Design the soft pocket that holds the palm side of a fingertip in a powered rehabilitation glove, 40,000 a year. It hangs from the hem of the cloth on the finger's back, which is 2 mm thick with its top 6 mm above that hem. From the pocket's rear edge the hem runs straight for 25 mm at 24 mm width, then closes in a half ellipse 19 mm long. The finger's end joint bends up to 25° about 7 mm in front of the rear edge. When the glove opens the hand, the pocket lifts the finger pad with about 8 N. It lies on skin, gets sweaty, and the wearer grips objects through it.

The pocket must carry 8 N on the finger pad, bend with the end joint and stay soft in the grip. It is knit-faced neoprene, 2 mm thick, stretched over a boat-shaped last and trimmed at the rim. One formed piece leaves no seam under the pad.

The rim follows the hem: 24 mm wide and 44 mm long with an elliptical nose. The section below it is half an ellipse, 14 mm deep. Inside, that leaves 20 mm of width and, up to the underside of the cloth on the back, 4 + 12 = 16 mm of height for the finger. The load spreads over the curved belly instead of an edge. The rear is open, so the finger slides in from behind.

The part in CadQuery (millimetres):

```python
"""Straight pocket."""

import cadquery as cq

CLOTH = 2  # neoprene faced with stretch knit
PITCH = 14.5  # from clip to clip of the air bellows on the finger's back; each such length is a bay
PANEL_W = 24
OVERHANG, NOSE_L = 15, 19  # cloth beyond the last clip's middle; its rounded nose, which starts a little behind that
POCKET_DEPTH = 14  # under the hem
POCKET_BAYS = 2  # the pocket is cut for the straight digit


def last(shrink=0, start=0):
    """The boat-shaped form of a pocket, whole, less a wall."""
    shoulder = POCKET_BAYS * PITCH + OVERHANG - NOSE_L
    nose, radius = NOSE_L - shrink, PANEL_W / 2 - shrink
    form = (
        cq.Workplane("XY")
        .moveTo(shoulder + nose, 0)
        .ellipseArc(nose, radius, 0, 90, sense=1)
        .lineTo(start, radius)
        .lineTo(start, 0)
        .close()
        .revolve(360, (0, 0), (1, 0))
    )
    deepen = cq.Matrix([[1, 0, 0, 0], [0, 1, 0, 0], [0, 0, (POCKET_DEPTH - shrink) / radius, 0], [0, 0, 0, 1]])
    return cq.Workplane(obj=form.val().transformGeometry(deepen))


def make_pocket():
    """Hangs from its rim at z = 0."""
    above = cq.Workplane("XY", origin=(0, 0, -0.01)).box(120, 60, 40, centered=(True, True, False))
    return last().cut(last(CLOTH, -1)).cut(above)


result = make_pocket()
```
